In a servo's gear train this compound gear turns on a fixed 1.5 mm steel pin, and the pin stands on a hood that the gear has to surround. Zero is the top of the previous gear's wheel, which passes underneath.

The hood is 6.7 mm across up to 2.15 mm; a boss 3.7 mm across carries on to 4.55 mm, where the gear rests. Both mating gears share an axis 9.5 mm away. The driver has 9 teeth, module 0.35, 20°, profile shift 0.45, tip diameter 4.15 mm, and reaches 1.95 mm; the step is 5:1. The driven wheel has 29 teeth, module 0.5, 22.5°, profile shift -0.25 with the teeth thinned 0.04 mm for backlash, tip diameter 15.2 mm, from 6.95 to 10.2 mm; that step is 29:9. Below it, from 2.0 mm, its own pinion is 8.1 mm across. The case starts again at 10.35 mm.

At stall the teeth carry 12 N in and 38 N out, greased, at up to 600 rpm. 100,000 a year.

The hood leaves one shape: a bell, with the 45-tooth wheel round its mouth and the 9-tooth pinion on its crown. The hollow is 7.3 mm across at the mouth and 4.35 mm deep, which clears the hood by 0.3 mm a side at the mouth and 0.27 mm at the hood's top edge. The bell's wall is about 0.9 mm and its crown 1 mm.

The wheel is 1.5 mm thick, because the next gear's pinion starts just above it. Its roots see an estimated 81 MPa at stall. Acetal bears about 65 and would fail; glass-filled PBT bears about 130, and it swells little in damp air, so the bore keeps its fit. Moulding makes the whole shape in one shot.

From the crown up, the bore guides the gear over 5.6 mm, with 0.04 mm of play on the pin. Three gates lie under the wheel in pockets 0.5 mm deep, so their marks pass clear of the teeth below.

CAD program (CadQuery, mm):

```python
"""Second gear. It is built from z = 0 at its wheel's underside, 0.25 mm above the brief's zero; the height constants, BOARD_Z to HOOD_TOP, count from the servo's underside."""

from math import acos, cos, pi, radians, sin, tan
import cadquery as cq


class Stage:
    def __init__(self, module, pinion, wheel, centres, angle, shift, backlash, pinion_tip, wheel_tip):
        self.module, self.pinion, self.wheel, self.centres = module, pinion, wheel, centres
        self.angle, self.shift, self.backlash = angle, shift, backlash
        self.pinion_tip, self.wheel_tip = pinion_tip, wheel_tip


DRAFT = 1.0
INSIDE_R = 0.4
STAGE_2 = Stage(0.35, 9, 45, 9.5, 20.0, 0.45, 0.06, 4.15, 16.2)
STAGE_3 = Stage(0.5, 9, 29, STAGE_2.centres, 22.5, 0.25, 0.04, 5.75, 15.2)
TIP_CLEARANCE = 0.25  # modules
FACE_1, FACE_2, FACE_3, FACE_4 = 1.0, 1.5, 3.25, 4.7
WHEEL_GAP = 0.25
END_PLAY = 0.05
BOARD_Z = 2.5
BOARD_T = 0.8
MOTOR_L = 18.0
DECK_T = 1.0
BOARD_TOP = BOARD_Z + BOARD_T
DECK_Z = BOARD_TOP + MOTOR_L
DECK_TOP = DECK_Z + DECK_T
GEAR_1_Z = DECK_TOP + WHEEL_GAP
GEAR_2_Z = GEAR_1_Z + FACE_1 + WHEEL_GAP
OUT_Z = GEAR_2_Z + FACE_2 + WHEEL_GAP  # underside of the third gear, which this one drives
WHEEL_3_Z = OUT_Z + FACE_4 + WHEEL_GAP
HUB_TOP = WHEEL_3_Z + FACE_3
PIN_D = 1.5
PIN_CHAMFER = 0.15
GEAR_PLAY = 0.04
HOOD_TOP = 28.1
BELL_D, BELL_BORE, BELL_T, BELL_DEPTH = 9.0, 7.3, 1.0, HOOD_TOP + END_PLAY - GEAR_2_Z  # second gear
GATES = 3
GATE_2_R = 5.6
GATE_POCKET_D = 2.0
GATE_FLOOR_D = 1.4
GATE_2_DEPTH = 0.5


def slope(angle):
    return tan(radians(angle))


def gear_plan(z, stage, wheel, facing):
    """Involute teeth joined by one full radius at the root. A pinion points a tooth, and a wheel a gap, toward the angle facing."""
    def involute(angle):
        return tan(angle) - angle

    def polar(r, angle):
        return r * cos(angle), r * sin(angle)

    all_teeth, cutting = stage.pinion + stage.wheel, radians(stage.angle)
    working = acos(stage.module * all_teeth / 2 * cos(cutting) / stage.centres)
    teeth, tip_d, mate_d = (stage.wheel, stage.wheel_tip, stage.pinion_tip) if wheel else (stage.pinion, stage.pinion_tip, stage.wheel_tip)
    step, base_r, tip_r = 2 * pi / teeth, stage.module * teeth / 2 * cos(cutting), tip_d / 2
    root_r = stage.centres - mate_d / 2 - TIP_CLEARANCE * stage.module
    on_pitch = (pi / 2 + 2 * stage.shift * tan(cutting)) / stage.pinion + involute(cutting) - involute(working)
    if wheel:
        on_pitch = (pi - stage.pinion * on_pitch - stage.backlash * all_teeth / (2 * stage.centres)) / stage.wheel

    def roll(r):
        return acos(min(base_r / r, 1))

    def half_angle(r):
        return on_pitch + involute(working) - involute(roll(r))

    def root_bottom(r):
        """How deep the radius reaches that is tangent to both flanks at r."""
        half_gap = step / 2 - half_angle(r)
        return r * cos(half_gap) - r * sin(half_gap) * tan(pi / 4 - (half_gap + roll(r)) / 2)

    form_r = min((root_r + stage.module * k / 500 for k in range(500)), key=lambda r: abs(root_bottom(r) - root_r))
    start_r = max(base_r, form_r)
    radii = [start_r + (tip_r - start_r) * (k / 4) ** 1.5 for k in range(5)]
    first = radians(facing) + step * wheel / 2
    plan = cq.Workplane("XY", origin=(0, 0, z)).moveTo(*polar(form_r, first - half_angle(form_r)))
    for k in range(teeth):
        middle = first + step * k
        if form_r < base_r:
            plan = plan.lineTo(*polar(base_r, middle - half_angle(base_r)))
        plan = (
            plan.spline([polar(r, middle - half_angle(r)) for r in radii[1:]], includeCurrent=True)
            .threePointArc(polar(tip_r, middle), polar(tip_r, middle + half_angle(tip_r)))
            .spline([polar(r, middle + half_angle(r)) for r in radii[-2::-1]], includeCurrent=True)
        )
        if form_r < base_r:
            plan = plan.lineTo(*polar(form_r, middle + half_angle(form_r)))
        plan = plan.threePointArc(polar(root_r, middle + step / 2), polar(form_r, middle + step - half_angle(form_r)))
    return plan.close()


def turned(*points):
    """Half a section through the Z axis, as (radius, height) points."""
    return cq.Workplane("XZ").polyline(points).close()


def running_bore(foot, top):
    """Half the section of a gear's bore, with a lead-in for its pin."""
    r = (PIN_D + GEAR_PLAY) / 2
    return turned((0, foot), (r + PIN_CHAMFER, foot), (r, foot + PIN_CHAMFER), (r, top), (0, top))


def hub(foot, top, diameter, root_r):
    """Half the section of a drafted hub with a rounded root."""
    r = diameter / 2 + (top - foot - root_r) * slope(DRAFT)
    inset = root_r * (1 - cos(pi / 4))
    return (
        cq.Workplane("XZ")
        .moveTo(r + root_r, foot)
        .lineTo(0, foot)
        .lineTo(0, top)
        .lineTo(diameter / 2, top)
        .lineTo(r, foot + root_r)
        .threePointArc((r + inset, foot + inset), (r + root_r, foot))
        .close()
    )


def gate_pockets(radius, depth):
    """Hollows in a gear's underside that keep the gate marks clear of its neighbour."""
    pocket = cq.Solid.makeCone(GATE_POCKET_D / 2, GATE_FLOOR_D / 2, depth)
    return cq.Workplane("XY").polarArray(radius, 90, 360, GATES).eachpoint(lambda loc: pocket.moved(loc))


def bell_room():
    """The hollow of the second gear, which stands over the hood."""
    return (
        turned((0, 0), (BELL_BORE / 2, 0), (BELL_BORE / 2 - 0.07, BELL_DEPTH), (0, BELL_DEPTH))
        .revolve(360, (0, 0, 0), (0, 1, 0))
        .faces(">Z")
        .edges()
        .fillet(INSIDE_R)
    )


room, pockets, pinion_z = bell_room(), gate_pockets(GATE_2_R, GATE_2_DEPTH), BELL_DEPTH + BELL_T
gear = (
    gear_plan(0, STAGE_2, True, 90)
    .extrude(FACE_2)
    .union(hub(FACE_2, pinion_z, BELL_D, INSIDE_R - 0.1).revolve(360, (0, 0, 0), (0, 1, 0)))
    .union(gear_plan(pinion_z, STAGE_3, False, 90).extrude(HUB_TOP - GEAR_2_Z - pinion_z))
    .cut(room)
    .cut(pockets)
    .cut(running_bore(BELL_DEPTH, HUB_TOP - GEAR_2_Z).revolve(360, (0, 0, 0), (0, 1, 0)))
)

result = gear
```
